The pedestals of a balancing machine are wound along its bed on a fixed roller chain. This part anchors the chain's headstock end and lets the chain be tightened.

- Datum: the floor of the chain channel in the cast-iron bed. It is flat, 320 mm wide and 20 mm thick, and may be drilled and tapped.
- The chain's axis lies 5.9 mm above that floor. The chain ends in an M6 screw with 28 mm of thread, which takes a nut 5.2 mm high.
- Leave 4 mm between the chain's end and the part for taking up slack.
- Nothing may stand above the ways, 14.5 mm over the channel floor.
- Pull along the chain: 1.2 kN, from 150 N on a 250 mm spanner and a sprocket of 30.5 mm pitch radius.
- Metal dust, 5 to 35 °C.
- 30 a year.

The block has to hold a 1.2 kN pull close to the channel floor and stay under the ways. I mill it from S235 as a plain bar, 54 x 16 x 14 mm, so its top lies 0.5 mm below the ways.

The chain's screw passes through a 6.6 mm hole, 5.9 mm up. With 4 mm of take-up, 16 mm of block and a 5.2 mm nut, 2.8 mm of the 28 mm thread is left over.

Two M6 screws, 36 mm apart, hold the block down on either side of the chain. Their heads sink into counterbores 6 mm deep, because heads on top would stand above the ways.

Between the screws the block bends like a beam. Beside the chain's hole 7.4 mm of height remains, so the stress is 1,230 x 36 / 4 / (7.4 x 16² / 6) = 35 MPa, far below the yield of S235.

The part in OpenSCAD (millimetres):

```openscad
// Chain block.

$fn = 96;

CLEAR_6 = 6.6;  // clearance hole, ISO 273
CHAIN_PLATE = 11.8;
CHAIN_BLOCK_L = 16;
CHAIN_BLOCK_Y = 18;
CHAIN_BLOCK_W = 2 * CHAIN_BLOCK_Y + 18;
CHAIN_BLOCK_H = 14;
CBORE_D = 11;
CBORE_DEPTH = 6;
eps = 0.01;

module counterbore_hole() {
    translate([0, 0, -eps])
        cylinder(d = CLEAR_6, h = CHAIN_BLOCK_H + 2 * eps);
    translate([0, 0, CHAIN_BLOCK_H - CBORE_DEPTH])
        cylinder(d = CBORE_D, h = CBORE_DEPTH + eps);
}

module anchor() {
    difference() {
        translate([-CHAIN_BLOCK_L / 2, -CHAIN_BLOCK_W / 2, 0])
            cube([CHAIN_BLOCK_L, CHAIN_BLOCK_W, CHAIN_BLOCK_H]);

        translate([0, 0, CHAIN_PLATE / 2])
            rotate([0, 90, 0])
                cylinder(d = CLEAR_6, h = CHAIN_BLOCK_L + 2 * eps, center = true);

        for (s = [-1, 1])
            translate([0, s * CHAIN_BLOCK_Y, 0])
                counterbore_hole();
    }
}

anchor();
```
